This propeller drives the right side of a pool toy, straight from a motor. Going ahead it turns clockwise seen from astern; it also runs in reverse.

Zero is the end face of the motor's housing, measured aft. The plain 1 mm steel shaft ends at 5.7 mm. The duct round the propeller is 16 mm across. Guard bars cross behind it from 7.2 mm on, their inner faces 2.4 mm either side of the axis, so only something slimmer may pass between them. Keep clear of the housing's face.

The motor gives 0.8 mN m at 10,000 rpm and 2.4 mN m at its peak. The propeller must not slip, yet should go on without glue or screw, and owners should be able to replace it. Pool water, knocks from grit and leaves. 200,000 a year.

Grip on a plain 1 mm shaft decides the material. PP stretches over the shaft without cracking and stands pool water. The bore is 0.95 mm, so 0.05 mm tight, and 5.2 mm deep. Its blind end stops on the shaft and leaves 0.5 mm to the housing. After creep I expect it to hold about 9 mN m against the 2.4 mN m peak, which is still to be tested.

The hub is 3.2 mm across and 8 mm long, so its end passes between the bars. The blades reach 14 mm, about 1 mm inside the duct, and end ahead of the bars.

There are three broad blades with a 14 mm pitch, wound right-handed to push ahead when turning clockwise. They are 1.1 mm thick along the axis, enough for grit. Each spans 96° of its 120°, so they do not overlap seen from the end and an injection tool can open along the axis.

CAD program (CadQuery, mm):

```python
"""Right propeller. Its axis is Z, pointing aft; Z = 0 is the hub's open end, 0.5 mm aft of the housing's end face."""

import math
import cadquery as cq

SHAFT_L = 8
MOTOR_X = 103.5  # the motor's own front face, inside the housing and CAPSULE_END ahead of its end face
CAPSULE_END = 2.3
PROP_D, PROP_PITCH, BLADES, BLADE_T, BLADE_ARC = 14, 14, 3, 1.1, 96
HUB_D, HUB_L, HUB_BORE, BLADE_Z = 3.2, 8, 0.95, 3.6  # and the middle of the blades along the hub
PROP_X = MOTOR_X + CAPSULE_END + 0.5

PROP_BORE_L = MOTOR_X + SHAFT_L - PROP_X


def edge(r, a):
    return r * math.cos(math.radians(a)), r * math.sin(math.radians(a))


def screw_sector(arc, radius, height):
    """A sector wound along the propeller's pitch, its middle on +X at the blades' height."""
    twist = 360 * height / PROP_PITCH
    corner = lambda r, a: edge(r, a - twist / 2)
    return (
        cq.Workplane("XY", origin=(0, 0, BLADE_Z - height / 2))
        .moveTo(*corner(1.1, -arc / 2))
        .lineTo(*corner(radius, -arc / 2))
        .threePointArc(corner(radius, 0), corner(radius, arc / 2))
        .lineTo(*corner(1.1, arc / 2))
        .threePointArc(corner(1.1, 0), corner(1.1, -arc / 2))
        .close()
        .twistExtrude(height, twist)
    )


tip, half = PROP_D / 2, BLADE_ARC / 2
blade = (
    cq.Workplane("XY")
    .moveTo(*edge(tip, half))
    .lineTo(*edge(1.3, half))
    .lineTo(*edge(1.3, -half))
    .lineTo(*edge(tip, -half))
    .threePointArc(edge(tip, 0), edge(tip, half))
    .close()
    .extrude(HUB_L)
    .edges("|Z").edges(">X").fillet(2.2)
    .intersect(screw_sector(360 * BLADE_T / PROP_PITCH, tip + 1, 6))
)

# the bore is 0.05 tight on the shaft, and carries 9 mN m after creep; its end is the stop
r, bore = HUB_D / 2, HUB_BORE / 2
prop = (
    cq.Workplane("XZ")
    .polyline([
        (bore + 0.3, 0), (r - 0.1, 0), (r, BLADE_Z - 1.2), (r, BLADE_Z + 1.2), (r - 0.1, HUB_L - 0.7), (r - 0.7, HUB_L),
        (0, HUB_L), (0, PROP_BORE_L), (bore, PROP_BORE_L), (bore, 0.3),
    ])
    .close()
    .revolve(360, (0, 0), (0, 1))
)
for i in range(BLADES):
    prop = prop.union(blade.rotate((0, 0, 0), (0, 0, 1), 360 * i / BLADES))

result = prop
```
